One end of an air vane motor is closed by this plate, which also carries the rotor's front bearing. Zero is the plate's front face, positive toward the rotor.

- Housing bore: 42 mm.
- Bearing: 30 outside, 9 wide, from −0.1 to 8.9, with a 0.5 shim behind it, a ring 29.6 outside and 25 inside. Radial load up to about 600 N.
- Cylinder: butts at 11.9, located by a 3 × 8 dowel at 17.7 mm radius, half its length in each piece.
- Rotor: spins at 16,000 rpm, 0.04 behind the 11.9 face; vane ends rub there, in oiled air.
- Spacer: 14 mm diameter, turns with the rotor and passes through.
- Air that leaks along the spacer must escape to an exhaust duct, not through the bearing. The duct opens beside the housing bore over about 120 degrees, and the plate may stand at any angle to it.
- 300 a year.

Vanes rub on the rear face, so the plate is cast iron, which wears well against them with a little oil. It is turned from bar and the running face is ground, because the rotor passes only 0.04 mm away.

The outside is 41.96, a sliding fit in the housing. The bearing's pocket is 29.995 across and 9.4 deep, which takes the shim and leaves the ring 0.1 proud to be clamped. That leaves a 2.5 mm web. Its 14.2 bore clears the spacer by 0.1 all round, to keep the leak small.

What still leaks reaches the 0.5 mm space behind the bearing. Six 5 mm holes drilled in from the rim open into that space and carry the air outward. At 60 degree spacing, two of them face the duct whichever way the plate stands. They leave 1.2 mm of metal under the running face. The dowel hole is reamed to 2.992 for a light press.

The part in CadQuery (millimetres):

```python
"""Front plate."""

import math
import cadquery as cq

SLIP = 0.04  # a shaft under the bore that it slides into
SHIM_T = 0.5
FRONT_BEARING = (10, 30, 9)  # 6200, clearance C3 because both its rings are tight
MOTOR_D = 42
PROUD = 0.1
FRONT_WEB = 2.5
FRONT_POCKET = FRONT_BEARING[2] + SHIM_T - PROUD
FRONT_PLATE_L = FRONT_POCKET + FRONT_WEB
SPACER_D = 14
PIN_R = 17.7
PIN_SEAT_D = 2.992
PIN_HOLE_L = 5
VENTS, VENT_D, VENT_L, VENT_POINT, VENT_ANGLE, VENT_WEB = 6, 5, 10.5, 118, 30, 1.2


def drill_point(d, point=140):
    return d / 2 / math.tan(math.radians(point / 2))


def drilled(d, depth, point=140):
    """A blind hole down from the origin, ending in the drill's point."""
    return (
        cq.Workplane("XZ")
        .polyline([(0, 0), (0, -depth - drill_point(d, point)), (d / 2, -depth), (d / 2, 0)])
        .close()
        .revolve(360, (0, 0, 0), (0, 1, 0))
    )


CARTRIDGE_D = MOTOR_D - SLIP
FRONT_SEAT = FRONT_BEARING[1] - 0.005

plate = (
    cq.Workplane("XY")
    .circle(CARTRIDGE_D / 2)
    .extrude(FRONT_PLATE_L)
    .edges("%CIRCLE")
    .chamfer(0.3)
    .faces("<Z")
    .workplane()
    .hole(FRONT_SEAT, FRONT_POCKET)
    .faces("<Z")
    .edges(cq.selectors.RadiusNthSelector(0))
    .chamfer(0.4)
    .faces(">Z")
    .workplane()
    .hole(SPACER_D + 0.2)
)

plate = plate.cut(drilled(PIN_SEAT_D, PIN_HOLE_L).translate((PIN_R, 0, FRONT_PLATE_L)))

vent = (
    drilled(VENT_D, VENT_L, VENT_POINT)
    .rotate((0, 0, 0), (0, 1, 0), 90)
    .translate((CARTRIDGE_D / 2, 0, FRONT_PLATE_L - VENT_WEB - VENT_D / 2))
)
for a in range(VENT_ANGLE, 360, 360 // VENTS):
    plate = plate.cut(vent.rotate((0, 0, 0), (0, 0, 1), a))

result = plate
```
